A measuring bench of about 1150 kg stands on levelling castors and feet, and this part joins one of them to the frame above. The castor has an M12 stem 15 mm long and a 73 mm round flange. Five of every 13 plates hold a foot instead: its M12 stem has no flange, is turned in the plate's thread to level the bench, and ends about 18 mm above the plate. From the stem's axis, the frame offers two M8 threads at (-20, -20) and (20, 20) mm, in the end of an 80 mm square post that mostly stands on an 80 mm wide, 40 mm high rail with clearance holes. The castor is 80 mm high and the frame's underside should come 90 to 95 mm above the floor; on an uneven floor one support may carry a quarter of the bench, 2.8 kN, and 78 are needed a year.

The castor's flange covers both frame screws, so their heads must lie flush in the lower face. That calls for a flat plate with two countersunk M8 holes and an M12 thread between them.

- **Thickness:** 12 mm gives the M12 stem one diameter of thread and puts the frame 92 mm above the floor. The last 3 mm of a castor's stem, or about 18 mm of a foot's, pass into the clearance hole above.
- **Outline:** 80 mm wide like the rail, and 120 mm long so that the load spreads along it. Under the flange the plate is simply squeezed between castor and frame. A foot hangs its load on the thread: 2.8 kN on 190 mm², half of π × 10.1 × 12 mm, is 15 MPa in shear, and S235 yields at about 135 MPa.
- **Making:** S235 cut by laser; the thread and countersinks are drilled afterwards, as they need truer holes than the laser leaves. Zinc plating keeps it from rusting.

The part in build123d (millimetres):

```python
"""Castor plate."""

from types import SimpleNamespace as Sizes
from build123d import *

Z = Vector(0, 0, 1)
ORIGIN = (0, 0, 0)
CLEAR = {3: 3.4, 4: 4.5, 5: 5.5, 6: 6.6, 8: 9, 10: 11, 12: 13.5}
SUNK_HEAD = 2.24  # ISO 10642 head, in thread diameters
CELL = 40
BASE = Sizes(length=3900, width=2500, under=92, top=560, post=2 * CELL)
CASTOR = Sizes(height=80, plate=73, wheel=50, tread=26, trail=22, pad=46, stem=12, stem_length=15)
CASTOR_PLATE = Sizes(t=BASE.under - CASTOR.height, length=120, corner=100)


def at(point, way=Z, across=None):
    """A place whose z axis points along way."""
    return Plane(origin=point, z_dir=way, x_dir=across).location


def span(size, centre=0):
    return (centre - size / 2, centre + size / 2)


def slab(xs, ys, zs, corner, mode=Mode.ADD):
    """A block with round upright corners."""
    with BuildSketch(Plane.XY.offset(min(zs))) as outline:
        with Locations((sum(xs) / 2, sum(ys) / 2)):
            RectangleRounded(xs[1] - xs[0], ys[1] - ys[0], corner)
    extrude(outline.sketch, abs(zs[1] - zs[0]), mode=mode)


def bosses(points, way, d, length, mode=Mode.ADD):
    with Locations(*[at(p, way) for p in points]):
        Cylinder(d / 2, length, align=(Align.CENTER, Align.CENTER, Align.MIN), mode=mode)


def holes(points, way, d, depth):
    """Holes in a face that looks along way."""
    bosses(points, -way, d, depth, Mode.SUBTRACT)


def funnels(points, way, mouth, d):
    with Locations(*[at(p, -way) for p in points]):
        Cone(mouth / 2, d / 2, (mouth - d) / 2, align=(Align.CENTER, Align.CENTER, Align.MIN), mode=Mode.SUBTRACT)


def countersunk(points, way, m, depth):
    holes(points, way, CLEAR[m], depth)
    funnels(points, way, SUNK_HEAD * m, CLEAR[m])


POST_BOLTS = [(-CELL / 2, -CELL / 2, 0), (CELL / 2, CELL / 2, 0)]
xs = span(CASTOR_PLATE.length)
ys = span(BASE.post)

with BuildPart() as plate:
    slab(xs, ys, (0, CASTOR_PLATE.t), 3)
    holes([ORIGIN], -Z, CASTOR.stem, CASTOR_PLATE.t)
    countersunk(POST_BOLTS, -Z, 8, CASTOR_PLATE.t)

result = plate.part
```
